A servo rotor has four rows of magnets along 150 mm. This piece is the back iron of one row.

- It sits on a 36 mm ground shaft seat and passes on a quarter of 39.3 N m by its grip.
- It carries six ferrite arcs: inner radius 34.05 mm, 54 degrees wide, 37.2 mm long, chamfered 0.5 mm along their inner edges, glued on. They must be spaced evenly without a jig.
- Each row must stand 2.5 degrees round from the one before, set by the parts themselves.
- Behind the last row comes an end ring with two 8 mm holes, 6 mm deep, on a 53 mm circle; anything that stands out from the rear face must go into them.
- The rotor turns at 3,500 rpm.
- All four rows should use the same part: 8,000 a year.

Ribs, pegs and sockets would cost a lot of milling, but a press forms them in one stroke. At 8,000 a year sintered steel pays, and it carries the magnets' flux. Only the bore is ground, to 35.96 mm. That 0.04 mm of interference holds far more than the 10 N m each row passes on.

The hub is 68 mm across and 37.5 mm long. Six ribs, 3.3 mm wide and 2 mm high, fill most of the 3.6 mm between neighbouring magnets and space them.

Two pegs on one face enter two sockets in the next hub. The pegs stand 2.5 degrees round from the hub's own sockets, so four identical parts build the whole skew. The pegs are 7 mm across and 2 mm high, with 10 degrees of draft to leave the die. The sockets are 0.2 mm wider and 0.5 mm deeper, so the hubs meet face to face.

The model, in build123d:

```python
"""Rotor core. The back iron of one row of magnets, its bore drawn as ground; stock, here 0, is what a blank keeps in the bore for grinding."""

import math
from build123d import *

LEAD_IN = 0.5
SHEET, SHEETS = 0.5, 300
STACK = SHEET * SHEETS
SLOTS = 36
POLES = 6
SLOT_ANGLE = 360 / SLOTS
CORE_D = 68
MAGNET_ROWS = 4
ROW_LENGTH = STACK / MAGNET_ROWS
SKEW = SLOT_ANGLE / MAGNET_ROWS  # from row to row
CORE_RIB, CORE_RIB_HEIGHT, CORE_RIB_R = 3.3, 2, 0.4  # a rib between each two magnets
PEG_CIRCLE, PEG_D, PEG_HEIGHT, PEG_DRAFT, PEG_PLAY = 53, 7, 2, 10, 0.2  # two pegs on each hub enter the next, and set the skew
CORE_LAND = 0.2
PRESS = 0.04  # interference of the core, ground on both sides
CORE_SEAT_D = 36


def corners(points):
    """For each point (x, y) or (x, y, radius) of a closed outline: where its rounding starts, its middle and its end."""
    found = []
    for before, point, after in zip([points[-1], *points], points, [*points[1:], points[0]]):
        here = Vector(*point[:2])
        back, on = (Vector(*before[:2]) - here).normalized(), (Vector(*after[:2]) - here).normalized()
        radius, half = point[2] if len(point) == 3 else 0, math.acos(max(-1, back.dot(on))) / 2
        middle = here + (back + on).normalized() * (radius / math.sin(half) - radius) if radius else here
        found.append((here + back * (radius / math.tan(half)), middle, here + on * (radius / math.tan(half))))
    return found


def outline(points, plane=Plane.XY):
    """A face through points (x, y) or (x, y, corner radius)."""
    bends, edges = corners(points), []
    for (start, middle, end), following in zip(bends, [*bends[1:], bends[0]]):
        if start != end:
            edges.append(Edge.make_three_point_arc(start, middle, end))
        if end != following[0]:
            edges.append(Edge.make_line(end, following[0]))
    return plane * Face(Wire(edges))


def half_section(points):
    """The half section of a round piece, through points (radius, z)."""
    return outline(points, Plane.XZ)


def core_outline():
    """Round, with a rib between each two magnets."""
    with BuildSketch() as section:
        Circle(CORE_D / 2)
        with PolarLocations(CORE_D / 2, POLES, 180 / POLES):
            Rectangle(2 * CORE_RIB_HEIGHT, CORE_RIB)
        fillet([v for v in section.vertices() if abs(v.Y) > 0.1], CORE_RIB_R)
    return section.sketch


stock = 0

section, r = core_outline(), (CORE_SEAT_D - PRESS) / 2
mouth = [(r + CORE_LAND + LEAD_IN, 0), (r + CORE_LAND, LEAD_IN), (r - stock, LEAD_IN)]
with BuildPart() as core:
    extrude(section, ROW_LENGTH)
    revolve(half_section([(0, 0), *mouth, *[(x, ROW_LENGTH - z) for x, z in mouth[::-1]], (0, ROW_LENGTH)]), Axis.Z, mode=Mode.SUBTRACT)
    with BuildSketch(Plane.XY.offset(ROW_LENGTH)):
        with PolarLocations(PEG_CIRCLE / 2, 2, SKEW):
            Circle(PEG_D / 2)
    extrude(amount=PEG_HEIGHT, taper=PEG_DRAFT)
    with BuildSketch():
        with PolarLocations(PEG_CIRCLE / 2, 2):
            Circle((PEG_D + PEG_PLAY) / 2)
    extrude(amount=PEG_HEIGHT + 0.5, taper=PEG_DRAFT, mode=Mode.SUBTRACT)

result = core.part
```
